This is the body of a control box that hangs under the deck of a plant vehicle: floor, two side walls, and whatever it hangs by. Datum: the box's middle across its width, its back edge, and its underside.

A back sheet and a front frame, each 540 wide and 253 high with lower corners of 6 mm radius, are welded to its two ends, 168 apart. A separate flat roof, 2 thick, closes the top. Above the roof are two hanger bars with M8 threads, 290 either side of the middle, at 27 and 117 from the back edge. Brackets on the frame leave 310 clear on each side of the middle.

The finished box weighs about 15 kg with its panel. It must keep out dust and drips, and the vehicle jolts. We build 60 a year.

One strip of sheet can make the floor, both walls and the hanging flanges, so the box has no seam along the foot of its side walls where drips would get in. I cut it from 3 mm S235 and bend it four times into a top-hat shape, 540 wide, 253 high and 168 long.

The upper edges turn outward as lips, 36 mm beyond the walls. That puts the 290 mm bolt line 20 mm outside each wall, and the lips end at 306, inside the 310 available. The roof is clamped between lips and hanger bars by the same four bolts. Holes of 10 mm for M8 leave 1 mm all round for the error of the welded frame.

The inside radius is 3 mm, which makes the outside 6, to match the end plates' corners. The lips are bent first and the walls after. Four bolts share 15 kg, so the thickness serves stiffness and welding more than strength.

CAD program (build123d, mm):

```python
"""Control shell."""

from build123d import *

HEIGHT = 530
DECK_T = 10
BAND_H = 120
DECK_Z = HEIGHT - DECK_T
GRID_Z = DECK_Z - BAND_H
HANGER_T = 25
HANGER_Y = 290
HANGER_XS = (545, 810, 900)
SHEET_T = 3
SHEET_R = 3
CASE_W = 540
CASE_LIP = 36
CASE_FRAME_T = 6
ROOF_T = 2
CASE_TOP = GRID_Z - HANGER_T - ROOF_T
CONTROL_BACK = 780
CONTROL_FRONT = 960
CONTROL_Z = 120
CONTROL_L = CONTROL_FRONT - SHEET_T - CASE_FRAME_T - CONTROL_BACK - SHEET_T
CONTROL_H = CASE_TOP - CONTROL_Z
CLEAR = {3: 3.2, 4: 4.5, 5: 5.5, 6: 7, 8: 9, 10: 11, 12: 13.5, 20: 22}
SIDES = (-1, 1)
Y = Vector(0, 1, 0)
Z = Vector(0, 0, 1)
UP = (Align.CENTER, Align.CENTER, Align.MIN)
CUT = Mode.SUBTRACT


def rounds(d, z0, z1, spots=((0, 0),), mode=Mode.ADD):
    """Bosses or bores along z in the open part."""
    with Locations(*[(x, y, z0) for x, y in spots]):
        Cylinder(d / 2, z1 - z0, align=UP, mode=mode)


def outline(points, plane=Plane.XY):
    """A sketch through the points; a third number rounds that corner."""
    with BuildSketch(plane) as sketch:
        area = sum(a[0] * b[1] - a[1] * b[0] for a, b in zip(points, points[1:] + points[:1]))
        Polygon(*[p[:2] for p in (points if area > 0 else points[::-1])], align=None)
        for x, y, r in (p for p in points if len(p) == 3):
            fillet(sketch.vertices().sort_by_distance((x, y, 0))[0], r)
    return sketch.sketch


def bent_section(middle, t, r):
    """A sheet of thickness t along its middle line, seen from the edge, with inside radius r at each bend."""
    points = [Vector(p) for p in middle]
    ways = [(b - a).normalized() for a, b in zip(points, points[1:])]
    faces = {1: [], -1: []}
    for point, before, after in zip(points, ways[:1] + ways, ways + ways[-1:]):
        across, turn = Z.cross(before + after) / (1 + before.dot(after)), before.cross(after).Z
        for side, face in faces.items():
            corner = point + across * (side * t / 2)
            face.append((corner.X, corner.Y) + ((r if turn * side > 0 else r + t,) if abs(turn) > 1e-9 else ()))
    return outline(faces[-1] + faces[1][::-1], Plane.XZ)


def case_line(high):
    wall, lip, top = (CASE_W - SHEET_T) / 2, CASE_W / 2 + CASE_LIP, high - SHEET_T / 2
    return [(-lip, top), (-wall, top), (-wall, SHEET_T / 2), (wall, SHEET_T / 2), (wall, top), (lip, top)]


def case_bolts(back):
    """Where a case hangs: x along the cart, y outward from the case's back wall."""
    return [(s * HANGER_Y, x - back - SHEET_T) for x in HANGER_XS if x > back for s in SIDES]


back = CONTROL_BACK
length = CONTROL_L
high = CONTROL_H

with BuildPart() as part:
    extrude(bent_section(case_line(high), SHEET_T, SHEET_R), length, dir=Y)
    rounds(CLEAR[8] + 1, high - SHEET_T, high, case_bolts(back), CUT)

result = part.part
```
